An acrylic dome closes the bow of an underwater vehicle's pressure cabin. This part clamps it to the cabin's flange.

All heights count forward from the flange face.
- Flange: 90 mm outside diameter, six M3 threads 7.5 mm deep, evenly spaced on an 83 mm circle.
- Dome: rim 77 mm across and 3 mm thick, then a sphere of 70 mm diameter with a 0.8 mm fillet at its foot.
- The rim must press a 2 mm O-ring, 68 mm in inside diameter, into a groove 1.5 mm deep.
- The shell's front edge lies 2.5 mm behind the flange face and must not be touched.
- Water presses the dome inward at up to 0.5 MPa. Inside pressure can reach 0.05 MPa before a relief valve opens.
- Sea water; nothing may protrude that could catch a line.
- 120 a year.

Water pressure seats the dome by itself, so the ring only has to squeeze the O-ring and resist inside pressure. Inside pressure gives 0.05 × 3,850 mm² = 190 N over the seal's area. Squeezing the cord by a quarter, the most it can get, takes about 2 N/mm, or 440 N round its 220 mm. Together that is 630 N, or 105 N at each screw, which is little for an M3.

It is turned from thick 6061 tube, which wastes less than bar, then drilled, countersunk and anodised against sea water.

The pocket is 77.3 mm in diameter and 3.1 mm deep, 0.1 mm more than the rim, so the ring meets the flange before the screws can load the acrylic. In a pocket only as deep as the rim, a rim 0.05 mm too thick would take the screws' pull and might crack. The O-ring lifts the rim by that 0.1 mm and is still squeezed by 0.4 mm. The 70.4 mm bore passes the sphere, and a 0.6 mm chamfer clears the fillet at its foot.

At 6 mm thick, the ring sinks the M3 countersunk heads 0.2 mm below its face and keeps about 4 mm of metal under the cones. A 1 mm skirt, bored 90.1 mm, centres it on the flange. That makes it 95 mm outside, and leaves 1.5 mm to the shell.

The part in OpenSCAD (millimetres):

```openscad
// Dome ring.

$fn = 192;

CLEARANCE = 3.4;  // M3
TUBE_OD = 90;
DOME_R = 35;
DOME_RIM_D = 77;
DOME_RIM_T = 3;
POCKET_DEEP = DOME_RIM_T + 0.1;  // the ring meets the flange before the screws can load the rim
RING_D = 95;
RING_T = 6;
RING_SKIRT = 1;
RING_SCREW_R = 41.5;
RING_SCREWS = 6;
RING_SINK = 0.2;

function xy(p) = [p[0], p[1]];

// The point at distance c from p on the way to q.
function toward(p, q, c) = xy(p) + c * (xy(q) - xy(p)) / norm(xy(q) - xy(p));

// Half section of a turned piece from [r, z] or [r, z, chamfer].
module profile(points) {
    n = len(points);
    polygon([
        for (i = [0 : n - 1])
            let (p = points[i], before = points[(i + n - 1) % n], after = points[(i + 1) % n])
                for (q = len(p) > 2 ? [toward(p, before, p[2]), toward(p, after, p[2])] : [p]) q
    ]);
}

module revolved(points) {
    rotate_extrude() profile(points);
}

// The seat of an ISO 10642 head whose top lies at z = 0.
module countersunk(d, depth, above) {
    head = 1.12 * d;
    hole = CLEARANCE / 2;
    revolved([[0, above], [head + above, above], [hole, hole - head], [hole, -depth], [0, -depth]]);
}

difference() {
    revolved([
        [RING_D / 2, -RING_SKIRT],
        [RING_D / 2, RING_T, 1.2],
        [DOME_R + 0.2, RING_T, 0.5],
        [DOME_R + 0.2, POCKET_DEEP, 0.6],
        [DOME_RIM_D / 2 + 0.15, POCKET_DEEP],
        [DOME_RIM_D / 2 + 0.15, 0, 0.3],
        [TUBE_OD / 2 + 0.05, 0],
        [TUBE_OD / 2 + 0.05, -RING_SKIRT, 0.3]
    ]);
    for (k = [0 : RING_SCREWS - 1])
        rotate(90 + 360 * k / RING_SCREWS)
            translate([RING_SCREW_R, 0, RING_T - RING_SINK])
                countersunk(3, 7, 0.3);
}
```
